Under the drone hangs the mechanism that drops a life vest. Design the lower cover that keeps rain and spray off it and guides the vest's sling in. It carries no load.

Datum: the unit's vertical axis at the lower edge of the upper cover, x to the right. That edge is 116 × 96 mm with 32 mm corners, and has a lip 2.5 mm deep, set in 1.15 mm.

Inside hangs a metal fork, from x = −20 to 52 and from 4.5 to 15.5 mm ahead of the axis, its feet 139 mm down. Its gap is centred on x = 0 and 13 mm wide at the feet. The feet have M3 threads at x = −15 and 22. A servo reaches x = 52.5, 22.5 mm behind the axis and 135.5 mm down.

The sling's eye, 6.4 mm wide and 10 thick, is pushed up into the gap by hand, and must not slip out of the fork forwards or backwards. 300 a year, outdoors.

A deep cup with inner walls is a moulding, and ASA stands sun and salt without paint. Walls are 2 mm. The sides draw in by 1.4 mm over the height of 141 mm, so it comes off the core.

The floor lies right under the fork's feet, and two screws through it hold the cover up. Between them is the sling's way in, a hole of 12 × 11 mm that flares to about 15 × 14 mm at the outside to catch the eye. Above it, walls close the gap at the fork's front and back faces, 0.4 mm off them at the feet and 0.8 mm at the top of the gap, so the eye can only go up or down.

From these walls an arch-shaped slot, 12 mm wide at its top and wider at its foot, runs out to the front and the back of the cover.

At the rim, a step 1 mm in and 2.7 mm deep takes the upper cover's lip with 0.15 mm of play and centres the two.

The part in FreeCAD (millimetres):

```python
"""Release housing. Z = 0 lies 104 mm above the upper cover's lower edge, and Y points to the back."""

import FreeCAD as App
import Part
from FreeCAD import Vector

HOUSING = [(-104.3, 116, 96, 32), (-245, 113.2, 93.2, 30.6)]
CASE_WALL = 2
SLOT_HALF = 6
SLOT_TOP = -176
SLOT_FLARE = 3.8
PIN_Y = -10
PIN_Z = -222
FORK_Y = (-15.5, -4.5)
FORK_FOOT = HOUSING[1][0] + CASE_WALL
THROAT_Z = PIN_Z + 9
GUIDE = (10, 27.5)
FORK = [(-20, FORK_FOOT), (-6.5, FORK_FOOT), (-4, FORK_FOOT + 6), (-4, THROAT_Z), (4, THROAT_Z), (4, FORK_FOOT + 6), (6.5, FORK_FOOT), (52, FORK_FOOT),
        (52, -230), (GUIDE[1], -230), (GUIDE[1], -194), (52, -194), (52, -180), (28, -158), (-12, -158), (-20, -180)]
FORK_FEET = (-15, 22)
WELL_PLAY, WELL_FLARE = 0.4, 1.6  # the housing closes the fork's sides, and its mouth leads the eye in


def outline(points):
    """A closed polygon as a wire."""
    points = [Vector(*p) for p in points]
    return Part.makePolygon(points + points[:1])


def rounded_rectangle(z, width, depth, corner):
    x, y = width / 2 - corner, depth / 2 - corner
    arcs = [Part.makeCircle(corner, Vector(cx, cy, z), Vector(0, 0, 1), start, start + 90)
            for cx, cy, start in ((x, y, 0), (-x, y, 90), (-x, -y, 180), (x, -y, 270))]
    edges = []
    for i, arc in enumerate(arcs):
        edges += [Part.makeLine(arcs[i - 1].Vertexes[-1].Point, arc.Vertexes[0].Point), arc]
    return Part.Wire(edges)


def case_form(rows, inset=0.0):
    wires = [rounded_rectangle(z, width - 2 * inset, depth - 2 * inset, corner - inset) for z, width, depth, corner in rows]
    return Part.makeLoft(wires, True, True)


def sling_slot(grow=0.0):
    """The arch that runs through the housing from front to back, but for the well round the fork."""
    front, back = (y + way * (WELL_PLAY + CASE_WALL - grow) for y, way in zip(FORK_Y, (-1, 1)))
    low, half, top = HOUSING[1][0] - 1, SLOT_HALF + grow, SLOT_TOP + grow
    profile = outline([(-half - SLOT_FLARE, -60, low), (half + SLOT_FLARE, -60, low), (half, -60, top), (-half, -60, top)])
    arch = Part.Face(profile).extrude(Vector(0, 120, 0))
    arch = arch.makeFillet(half - 1, [e for e in arch.Edges if e.CenterOfMass.z > top - 0.01 and e.Length > 100])
    well = outline([(-20, front, low), (-20, back, low), (-20, back + 1, SLOT_TOP + 5), (-20, front - 1, SLOT_TOP + 5)])
    return arch.cut(Part.Face(well).extrude(Vector(40, 0, 0)))


def housing_form(inset=0.0):
    bottom = HOUSING[1][0] + inset
    form = case_form([HOUSING[0], (bottom, *HOUSING[1][1:])], inset)
    form = form.makeFillet(3 - inset, [e for e in form.Edges if e.CenterOfMass.z < bottom + 0.01])
    return form.cut(sling_slot(inset))


def well_mouth():
    (front, back), width = FORK_Y, 2 * FORK[6][0] - 1
    wires = []
    for z, flare in ((FORK_FOOT - CASE_WALL, WELL_FLARE), (FORK_FOOT - 0.6, 0.05), (FORK_FOOT, 0)):
        x, y = width / 2 + flare, (back - front) / 2 + flare
        wires.append(outline([(-x, PIN_Y - y, z), (x, PIN_Y - y, z), (x, PIN_Y + y, z), (-x, PIN_Y + y, z)]))
    return Part.makeLoft(wires, True, True)


z, *size = HOUSING[0]
housing = housing_form()
housing = housing.cut(housing_form(CASE_WALL))
housing = housing.cut(case_form([HOUSING[0], (z - 2.7, *size)], 1))
housing = housing.cut(well_mouth())
for x in FORK_FEET:
    housing = housing.cut(Part.makeCylinder(1.7, CASE_WALL, Vector(x, sum(FORK_Y) / 2, FORK_FOOT - CASE_WALL)))

result = housing.removeSplitter()
Part.show(result)
```
